The tail of a driverless carrier needs a body cover that lets people and a charger reach what's behind it. Heights are from the floor, lengths back from the drive axle.

Outline at 62 mm up: half width 396 mm, R630 end arc reaching 556 mm. Pillars with M6 threads end 236 mm up, at 165 mm back and ±352, and at 365 mm back and ±278. A lifting frame rises through the top, reaching 340 mm from the centre. The load plate is 860 × 760 mm, with R950 ends and R80 corners, and its underside is 255 mm up when lowered; over a crest this cover's front edge rises toward it. That edge must stop 7 mm behind the axle. Wheels have a 95 mm radius.

Behind the wall are two charging contacts, together 92 × 30 mm, centred 92 mm up; a stop panel 54 mm high from 75 mm up, 173 mm long at its foot and 147 mm at its top, as its inner end slants, and 28° to the far side (+y) about the end arc's centre, 74 mm ahead of the axle; and a separate dark band, bonded inside, that shows from 154 to 218 mm. We need 200 a year.

One drawn shell with routed openings fits the number: 3 mm ABS, formed in a hollow tool with 1° of draft, so no matched mould is needed. That is the finished wall, not the sheet: with the wall across the front, which is cut off, drawing stretches the sheet from 0.40 to 0.85 m², so 6 mm sheet leaves 2.8 mm on average, and less in the corners.

Three windows go through the end wall:

- The band's runs from 154 to 218 mm and about 39° each way. The band is glued behind its edges.
- The charger's is 38 mm high and about 100 mm wide, 4 mm clear of the contacts above and below.
- The stop panel's is 56 mm high, 1 mm clear at top and bottom.

A disc cutter reaches in from outside and routes them, so their end faces have the curve of the disc.

The deck lies 244 mm up and falls by 4 mm over the last 120 mm toward the axle, to stay clear of the plate over a crest. Its 706 mm opening clears the lifting frame by 13 mm. Wheel arches are R104. Under the plate the deck is sunk by 5 mm, so its underside meets the pillars at 236 mm. Four M6 screws hold it there.

The model, in FreeCAD:

```python
"""Rear cover."""

import math
import FreeCAD as App
import Part
from FreeCAD import Vector

SIDES = (-1, 1)  # near, far
CLEAR = {3: 3.4, 4: 4.5, 5: 5.5, 6: 6.6, 8: 9, 10: 11}
NOSE, TAIL, BODY_R, BODY_Y, CORNER = 576, 556, 630, 396, 50  # ends from the axle, radius of their arcs, half width and corner radius, at the hem
ARC_X = {-1: BODY_R - NOSE, 1: TAIL - BODY_R}  # centres of the front and rear arcs
HEM_Z, CHIN_Z, DECK_Z = 62, 41, 244
WALL, DRAFT, DECK_EDGE = 3, 1, 8
SPLIT = 7  # half the gap between the front and rear covers, which narrows in a dip
DECK_FALL, DECK_FALL_L = 4, 120  # the deck falls toward the split, where it rises under the lowered plate over a crest
DISC_D = 40
DISC_W = 6
DISC_OUT = 10
SLOT_Z0 = 154
SLOT_Z1 = 218
RECESS, RECESS_EDGE, LIP_R, OPENING_R = 5, 11, 363, 353
RECESS_FOOT = 5  # the radius over which the sheet is drawn in the hollow tool
ARCH_R = 104
CHEEK = 25  # direction of the front cover's button panels and lights
REAR_CHEEK, REAR_DROP = 28, 10  # direction of the rear panel, and how much lower it stands
WINDOW = 84, 140, 32, 18.6, 21  # on the front cover: bottom, top, and degrees of the cutter's middle at the square end and at the slanted end below and above
BAND_WINDOW = SLOT_Z0, SLOT_Z1, -37.7, 37.7, 37.7  # bottom, top, and degrees of the cutter's middle at the ends
REAR_WINDOW = (*(z - REAR_DROP for z in WINDOW[:2]), *(a + REAR_CHEEK - CHEEK for a in WINDOW[2:]))
CHARGE_WINDOW = (73, 111, -3.2, 3.2, 3.2)
PILLARS = [(165, 352), (365, 278)]
PLATE_L = 860
PLATE_W = 760
PLATE_END_R = 950
PLATE_CORNER = 80
WHEEL_R = 95
RECESS_Z = DECK_Z - RECESS


def on_arc(r, angle, z):
    """A point about the centre of the rear arc."""
    a = math.radians(angle)
    return Vector(ARC_X[1] + r * math.cos(a), r * math.sin(a), z)


def lean(z):
    return (z - HEM_Z) * math.tan(math.radians(DRAFT))


def outline(half_width, r, corner, front_x, rear_x, z):
    """Two straight sides and two end arcs, with rounded corners."""
    y = half_width - corner
    t = math.degrees(math.asin(y / (r - corner)))
    reach = math.sqrt((r - corner) ** 2 - y**2)
    x0, x1 = front_x - reach, rear_x + reach

    def arc(radius, x, y, a, b):
        return Part.makeCircle(radius, Vector(x, y, z), Vector(0, 0, 1), a, b)

    return Part.Wire([
        Part.makeLine(Vector(x0, -half_width, z), Vector(x1, -half_width, z)),
        arc(corner, x1, -y, -90, -t),
        arc(r, rear_x, 0, -t, t),
        arc(corner, x1, y, t, 90),
        Part.makeLine(Vector(x1, half_width, z), Vector(x0, half_width, z)),
        arc(corner, x0, y, 90, 180 - t),
        arc(r, front_x, 0, 180 - t, 180 + t),
        arc(corner, x0, -y, 180 + t, 270),
    ])


def plan(inset, z):
    return outline(BODY_Y - inset, BODY_R - inset, CORNER - inset, ARC_X[-1], ARC_X[1], z)


def plate_plan(grow, z):
    x = PLATE_END_R - PLATE_L / 2
    return outline(PLATE_W / 2 + grow, PLATE_END_R + grow, PLATE_CORNER + grow, x, -x, z)


def edges_at(shape, z):
    """The level edges at this height, without those of the surrounding block."""
    return [
        e for e in shape.Edges
        if abs(e.BoundBox.ZMin - z) < 0.1 and abs(e.BoundBox.ZMax - z) < 0.1
        and max(abs(e.CenterOfMass.x), abs(e.CenterOfMass.y)) < BODY_R
    ]


def hood(wall):
    """The cover's outer body (wall 0), or the room inside it."""
    low, top, shift = CHIN_Z - 15, DECK_Z - wall, wall * math.tan(math.radians(22.5))
    body = Part.makeLoft([plan(wall + lean(z), z) for z in (low, top)], True, True)

    # the falling part of the deck
    crest, rise = top - DECK_FALL, BODY_R * DECK_FALL / DECK_FALL_L
    above = Part.Face(Part.makePolygon([
        Vector(-BODY_R, -BODY_R, crest - rise),
        Vector(BODY_R, -BODY_R, crest + rise),
        Vector(-BODY_R, -BODY_R, crest + rise),
        Vector(-BODY_R, -BODY_R, crest - rise),
    ])).extrude(Vector(0, 2 * BODY_R, 0))
    body = body.cut(above)
    rim = [e for e in body.Edges if e.BoundBox.ZMin > crest - rise - 1 and e.BoundBox.XLength > 1]
    body = body.makeFillet(DECK_EDGE - wall, rim)

    # the recess for the plate, and the lip around the opening
    deck = Part.makeBox(3 * BODY_R, 3 * BODY_R, top, Vector(-1.5 * BODY_R, -1.5 * BODY_R, 0))
    recess = Part.makeLoft([plate_plan(shift - RECESS, top - RECESS), plate_plan(shift + 1, top + 1)], True, True)
    lip = Part.makeCone(LIP_R - shift + RECESS + 1, LIP_R - shift, RECESS + 1, Vector(0, 0, top - RECESS - 1))
    deck = deck.cut(recess).fuse(lip).removeSplitter()
    deck = deck.makeFillet(RECESS_EDGE - wall, edges_at(deck, top))
    deck = deck.makeFillet(RECESS_FOOT + wall, edges_at(deck, top - RECESS))
    return body.common(deck)


def pillar_places():
    return [(x, s * y) for x, y in PILLARS for s in SIDES]


def disc_end(wide, narrow):
    """What the cutter sweeps from the bottom of a window's end to its top."""
    def sweep(a, b):
        return Part.Face(Part.Wire(Part.makeCircle(DISC_D / 2, a))).extrude(b - a)

    if wide.x == narrow.x and wide.y == narrow.y:
        return [sweep(wide, narrow)]
    land = wide + Vector(0, 0, DISC_W)
    return [sweep(wide, land), sweep(land, narrow)]


def sector(a, b, z):
    centre = Vector(ARC_X[1], 0, z)
    return Part.makePolygon([centre, *(on_arc(2 * BODY_R, v, z) for v in (a, (a + b) / 2, b)), centre])


def disc_radius(z0, z1):
    return BODY_R - lean((z0 + z1) / 2) + DISC_OUT


shell = hood(0).cut(hood(WALL))
shell = shell.common(Part.makeBox(BODY_R, 2 * BODY_R, DECK_Z, Vector(SPLIT, -BODY_R, HEM_Z)))

# wheel arch
cutters = [
    Part.makeCylinder(ARCH_R, 2 * BODY_R, Vector(0, -BODY_R, WHEEL_R), Vector(0, 1, 0)),
    Part.makeBox(2 * ARCH_R, 2 * BODY_R, WHEEL_R, Vector(-ARCH_R, -BODY_R, 0)),
]

for z0, z1, square, low, high in (BAND_WINDOW, CHARGE_WINDOW, REAR_WINDOW):
    r = disc_radius(z0, z1)
    cutters.append(Part.makeLoft([sector(square, low, z0), sector(square, high, z1)], True, True))
    cutters += disc_end(on_arc(r, square, z0), on_arc(r, square, z1))
    cutters += disc_end(on_arc(r, low, z0), on_arc(r, high, z1))

cutters.append(Part.makeCylinder(OPENING_R, 4 * RECESS, Vector(0, 0, DECK_Z - 2 * RECESS)))
for x, y in pillar_places():
    cutters.append(Part.makeCylinder(CLEAR[6] / 2, 4 * WALL, Vector(x, y, RECESS_Z - 2 * WALL)))

for cutter in cutters:
    shell = shell.cut(cutter)

result = shell.removeSplitter()
Part.show(result)
```
